- Function: tie a carrying handle to a round hull that may not be pierced.
- All sizes in mm from the hull's axis. Hull: 147 across.
- Top: the strap crosses a handle foot 24 wide, its top at height 80 with edges rounded to 2. The slit above the foot is 3 high and 28 long.
- Bottom: a keel bar 20 wide, its underside at −86. One M5 bolt crosses it at −80.
- The starboard end clamps flat to the keel's side. The port end stands 7.5 off the other side and is drawn in by up to 5.
- Tension up to 400 N. Solid blocks back both ends, so they need not resist bending.
- It must spring open to go round the hull.
- Salt water, rubbing on paint. 160 a year.

Tension is the only real load, so a thin band is enough, and a thin band also springs open over the hull. I take quarter-hard 316 strip, laser-cut and then bent and rolled. Paint separates it from the hull's finish.

The section is 12.5 × 0.8. At 400 N that is 40 MPa in the plain band. Across a 5.5 hole, 7 × 0.8 remains, which gives 71 MPa.

The band follows the hull, leaves it at a tangent and runs over the handle's foot round its 2 mm edges. It therefore pulls the handle down evenly, across a straight span of about 33 mm on each side.

At the bottom each end turns down through a 1.5 mm inside bend into a flat ear with the bolt hole. The two ears differ in position: starboard lies against the keel, and port starts 7.5 away so that tightening the bolt draws the hoop closed.

CAD program (build123d, mm):

```python
"""Strap. Its 316 is quarter-hard banding"""

from math import acos, asin, atan2, cos, degrees, hypot, pi, radians, sin
from build123d import *

HULL_R = 73.5
CLEAR = {2: 2.4, 3: 3.4, 4: 4.5, 5: 5.5}  # clearance holes
HANDLE_W = 24
HANDLE_EDGE = 2
STRAP_W = 12.5
STRAP_T = 0.8
STRAP_BEND_R = 1.5
SADDLE_TOP = 80
KEEL_NUT_T, TAKE_UP = 2.5, 5  # a thin nut clamps the keel to the starboard ear; the port ear stands off it with 400 N in the strap
KEEL_W, KEEL_Z, EAR_LEAD, STRAP_BOLT_Z = 20, -86, 1, -80
EAR_Z = KEEL_Z
SADDLE_EDGE = (HANDLE_W / 2 - HANDLE_EDGE, SADDLE_TOP - HANDLE_EDGE)
SADDLE_ANGLE = degrees(atan2(*SADDLE_EDGE) + acos((HULL_R - HANDLE_EDGE) / hypot(*SADDLE_EDGE)))
EAR_YS = (KEEL_W / 2, KEEL_W / 2 + KEEL_NUT_T + TAKE_UP)  # starboard, port
EAR_ANGLES = [degrees(asin((y + STRAP_T + STRAP_BEND_R) / hypot(HULL_R + STRAP_T + STRAP_BEND_R, EAR_LEAD)) + atan2(EAR_LEAD, HULL_R + STRAP_T + STRAP_BEND_R))
    for y in EAR_YS]


def via(*point):
    """Marks a point of an outline that an arc passes through."""
    return ("via", point)


def outline(*points):
    """A closed sketch through corners (u, v) or (u, v, chamfer), with arcs where via() stands between two."""
    with BuildSketch() as sketch:
        with BuildLine():
            last, middle = points[0][:2], None
            for point in (*points[1:], points[0]):
                if point[0] == "via":
                    middle = point[1]
                    continue
                if middle:
                    ThreePointArc(last, middle, point[:2])
                else:
                    Line(last, point[:2])
                last, middle = point[:2], None
        make_face()
        for u, v, size in (p for p in points if len(p) == 3):
            chamfer(sketch.vertices().sort_by_distance((u, v))[0], size)
    return sketch.sketch


def polar(radius, clock, height=0):
    """A point across the hull, as (y, z), about a centre at that height."""
    return (-radius * sin(radians(clock)), height + radius * cos(radians(clock)))


def radial(x, clock, radius=0):
    """The place at a station and clock angle, with Z outward."""
    return Pos(x, 0, 0) * Rot(clock, 0, 0) * Pos(0, 0, radius)


def ear_centre(angle):
    """The centre of the bend at an ear, as if to starboard, a short straight past the end of the strap's hoop."""
    return tuple((radial(0, 180 - angle, HULL_R + STRAP_T + STRAP_BEND_R) * Pos(0, -EAR_LEAD)).position)[1:]


def strap_half(out, angle):
    """From an ear up to the handle's saddle; out is the distance from the strap's inner face."""
    hull, edge, ear = HULL_R + out, HANDLE_EDGE + out, STRAP_BEND_R + STRAP_T - out
    y, z = ear_centre(angle)
    root = polar(ear, -angle, z)
    knee = [(u - SADDLE_EDGE[0], v) for u, v in (polar(edge, share * SADDLE_ANGLE, SADDLE_EDGE[1]) for share in (1, 0.5, 0))]
    return [(y + ear, EAR_Z), (y + ear, z), via(y + ear * cos(pi / 4), z + ear * sin(pi / 4)), (y + root[0], root[1]),
            polar(hull, 180 - angle), via(*polar(hull, 90)), polar(hull, SADDLE_ANGLE), knee[0], via(*knee[1]), knee[2]]


def strap_side(out):
    """One face of a strap, from the starboard ear over the saddle to the port ear."""
    starboard, port = (strap_half(out, angle) for angle in EAR_ANGLES)
    return [*starboard, *[via(-p[1][0], p[1][1]) if p[0] == "via" else (-p[0], p[1]) for p in port[::-1]]]


with BuildPart() as strap:
    extrude(Plane.YZ * outline(*strap_side(0), *strap_side(STRAP_T)[::-1]), STRAP_W / 2, both=True)
    with Locations((0, 0, STRAP_BOLT_Z)):
        Cylinder(CLEAR[5] / 2, 3 * KEEL_W, rotation=(90, 0, 0), mode=Mode.SUBTRACT)

result = strap.part
```
